- Job: braces a mower's track beam against the frame's side wall, so that the beam can't roll upward, and locates it for welding.
- Datum: the corner where the wall's outer face meets the top of its shelf. The bend there has a 3 mm inside radius.
- Wall: 3 mm thick, with a slot 10.3 high and 4.3 wide, centred 27.5 up.
- Shelf: 3 mm thick, reaching 65 out. It lies on the beam's flat back.
- Beam: its back is 4 mm thick, with a slot 10.3 long (outward) and 4.3 wide, centred 92 out.
- Room: the returning track passes about 57 above the shelf from 17 out; its guide lugs hang to about 35 from 73 out.
- Load: 883 N upward at 92 out, half the machine's weight.
- Outdoors, in mud. 4,000 a year.

The load tries to fold the beam up against the wall, so a flat triangle on edge is the stiffest simple answer. I laser-cut it from 4 mm S235, which welds readily and fits the 4.3 mm slots.

It stands 55 mm high at the wall and slopes down to an 8 mm toe at 100 mm out, which keeps it under the track and its lugs. The foot steps down 3 mm just past the shelf's edge, so it bears on both shelf and beam. The weakest section is at that step, 23 mm high: 883 N x 26 mm over 356 mm³ gives about 64 MPa.

Two tabs, 10 mm long, enter the slots and set the beam's distance and squareness without a separate gauge. They are 2.5 mm deep, so neither comes through its sheet. An 8 mm corner cut clears the bend. The piece is flat, so one part serves left and right.

CAD program (CadQuery, mm):

```python
"""Gusset. Its two tabs set the beam square to the side plate, with its middle 92 out.

Drawn with x outward, y up and the thickness along z; the brief's datum corner lies at x = 315, y = 169.
"""

import cadquery as cq

FRAME_X, FRAME_T = 315, 3  # outer face of a side plate
SHELF_W = 65
TAB_L = 10
TAB_H = 2.5
GUSSET_TOE = 415
GUSSET_H = 55
GUSSET_T = 4
TRACK_X = 407
BEAM_TOP = 166

SHELF_TOP = BEAM_TOP + FRAME_T
GUSSET_TAB_Z = SHELF_TOP + GUSSET_H / 2


def gusset_foot(x):
    """In (x, y), from the wall at x: over the shelf and down onto the beam, with a tab in the middle of the beam's back."""
    edge, near, far = FRAME_X + SHELF_W + 1, TRACK_X - TAB_L / 2, TRACK_X + TAB_L / 2
    return [
        (x, SHELF_TOP + 8),
        (x + 8, SHELF_TOP),
        (edge, SHELF_TOP),
        (edge, BEAM_TOP),
        (near, BEAM_TOP),
        (near, BEAM_TOP - TAB_H),
        (far, BEAM_TOP - TAB_H),
        (far, BEAM_TOP),
        (GUSSET_TOE, BEAM_TOP),
        (GUSSET_TOE, BEAM_TOP + 8),
    ]


top = SHELF_TOP + GUSSET_H
wall_tab = (
    cq.Workplane("XY")
    .center(FRAME_X, GUSSET_TAB_Z)
    .rect(2 * TAB_H, TAB_L)
    .extrude(GUSSET_T / 2, both=True)
)
result = (
    cq.Workplane("XY")
    .polyline(gusset_foot(FRAME_X) + [(FRAME_X + 6, top), (FRAME_X, top)])
    .close()
    .extrude(GUSSET_T / 2, both=True)
    .union(wall_tab)
)
```
